A brake motor needs a cover that closes its winding space, carries the upper shaft bearing and serves as the brake's fixed friction face; 200 a year. Heights are from a ledge in the motor can, where the bore widens from 50 to 52 mm. The bearing is 8 × 16 × 5 mm with its lower face level with the ledge, and its outer ring must slide. The brake gives 0.6 N m and is held by three M3 × 22 screws on a 40 mm circle, through its 18 mm body. Bare solder lugs stand under two of them, 1.5 mm below the ledge. Two M3 screws come in through opposite sides of the can, 3 mm up. Midway between them a 16 mm socket reaches in to 24.5 mm from the axis, and leads pass upward there; one brake screw stands opposite the socket.

A brake lining would soon score aluminium, so the disc is C45, turned in one piece with the bearing seat so that friction face and shaft stay square.

The screws reach 4 mm into the disc. I make it 6 mm thick, so they end 2 mm inside it and 3.5 mm above the live lugs. A longer screw would use up that gap, so the length must be kept at service. The same 6 mm takes the 5 mm bearing under a 1 mm lip with a 13 mm bore, and the outer ring bears on that lip. The seat is 16.02 mm, a sliding fit.

The rim is 51.92 mm, to drop into the can, with two radial M3 threads at mid-thickness. An 18 mm wide notch, milled in to 17 mm from the axis, clears the socket and lets the leads up to brake and encoder.

The model, in build123d:

```python
"""End shield. Holds the upper motor bearing; its top is the brake's friction face. The can's ledge lies at z = 132, and the socket toward -y."""

import math
from build123d import *

SLIP, GRIP = 0.04, 0.02  # clearance of the rim, off its radius; clearance of the bearing's seat, on its diameter
MOTOR_BEARING_D, MOTOR_BEARING_W = 16, 5  # 688
SHIELD_D, SHIELD_AT, SHIELD_T, SHIELD_NOTCH_W, SHIELD_NOTCH_AT, SHIELD_NOTCH_R = 52, 132, 6, 18, 17, 3
BRAKE_AT = SHIELD_AT + SHIELD_T
BRAKE_BOLT_R = 20
PITCH = {2.5: 0.45, 3: 0.5, 4: 0.7, 5: 0.8, 6: 1, 8: 1.25, 10: 1.5}
TAP_DRILL = {2.5: 2.05, 3: 2.5, 4: 3.3, 5: 4.2, 6: 5, 8: 6.8, 10: 8.5}
TAP_DEPTH = {"cover": 11, "can": 14, "core M5": 15, "core M8": 19, "peg": 17, "strut": 12, "buffer": 17, "shield": 7}
DOWN = (Align.CENTER, Align.CENTER, Align.MAX)
X, Y, Z = Vector(1, 0, 0), Vector(0, 1, 0), Vector(0, 0, 1)
SIDES = (1, -1)


def on(point, normal=Z, along=None):
    """The place at a point whose z points along the normal."""
    return Location(Plane(origin=point, z_dir=normal, x_dir=along if along is not None else (Y if abs(Vector(normal).X) > 0.9 else X)))


def circle_of(radius, count, start=0):
    return [(radius * math.cos(a), radius * math.sin(a)) for a in (math.radians(start + 360 * k / count) for k in range(count))]


def chamfered(corners):
    """The points of an outline whose corners are (u, v) or (u, v, chamfer)."""
    points = []
    for k, corner in enumerate(corners):
        if len(corner) == 2:
            points.append(corner)
            continue
        for other in (corners[k - 1], corners[(k + 1) % len(corners)]):
            share = corner[2] / math.dist(corner[:2], other[:2])
            points.append(tuple(a + share * (b - a) for a, b in zip(corner[:2], other[:2])))
    return points


def outline(corners, plane=Plane.XY):
    """A face from corners (u, v) or (u, v, radius)."""
    with BuildSketch(plane) as sketch:
        with BuildLine():
            Polyline(*[c[:2] for c in corners], close=True)
        make_face()
        for corner in corners:
            if len(corner) == 3:
                fillet(sketch.vertices().sort_by_distance((*corner[:2], 0))[0], corner[2])
    return sketch.sketch


def turn(section, mode=Mode.ADD):
    """Revolves a half section of (r, z) or (r, z, chamfer) about z."""
    revolve(outline(chamfered(section), Plane.XZ), axis=Axis.Z, mode=mode)


def drill(d, depth):
    Cylinder(d / 2, depth, align=DOWN, mode=Mode.SUBTRACT)


def tap(d, depth):
    """A blind thread, with its core hole three pitches deeper."""
    drill(d, depth)
    drill(TAP_DRILL[d], depth + 3 * PITCH[d])


BRAKE_BOLTS = circle_of(BRAKE_BOLT_R, 3, 90)
MOTOR_SEAT_R = (MOTOR_BEARING_D + GRIP) / 2
SHIELD_SCREW_Z = SHIELD_AT + SHIELD_T / 2
SHIELD_SEAT, SHIELD_R = SHIELD_AT + MOTOR_BEARING_W, SHIELD_D / 2 - SLIP
SHIELD_SECTION = [(MOTOR_SEAT_R, SHIELD_AT, 0.3), (SHIELD_R, SHIELD_AT, 0.5), (SHIELD_R, BRAKE_AT, 0.3), (MOTOR_BEARING_D / 2 - 1.5, BRAKE_AT),
                  (MOTOR_BEARING_D / 2 - 1.5, SHIELD_SEAT), (MOTOR_SEAT_R, SHIELD_SEAT)]

with BuildPart() as shield:
    turn(SHIELD_SECTION)
    with Locations(*[(x, y, BRAKE_AT) for x, y in BRAKE_BOLTS]):
        drill(3, SHIELD_T)
    with Locations(*[on((s * SHIELD_D / 2, 0, SHIELD_SCREW_Z), s * X) for s in SIDES]):
        tap(3, TAP_DEPTH["shield"])
    with BuildSketch(Plane.XY.offset(SHIELD_AT)):  # way for the leads, and past the socket
        with Locations((0, -SHIELD_NOTCH_AT - SHIELD_NOTCH_W)):
            RectangleRounded(SHIELD_NOTCH_W, 2 * SHIELD_NOTCH_W, SHIELD_NOTCH_R)
    extrude(amount=SHIELD_T, mode=Mode.SUBTRACT)

result = shield.part
```
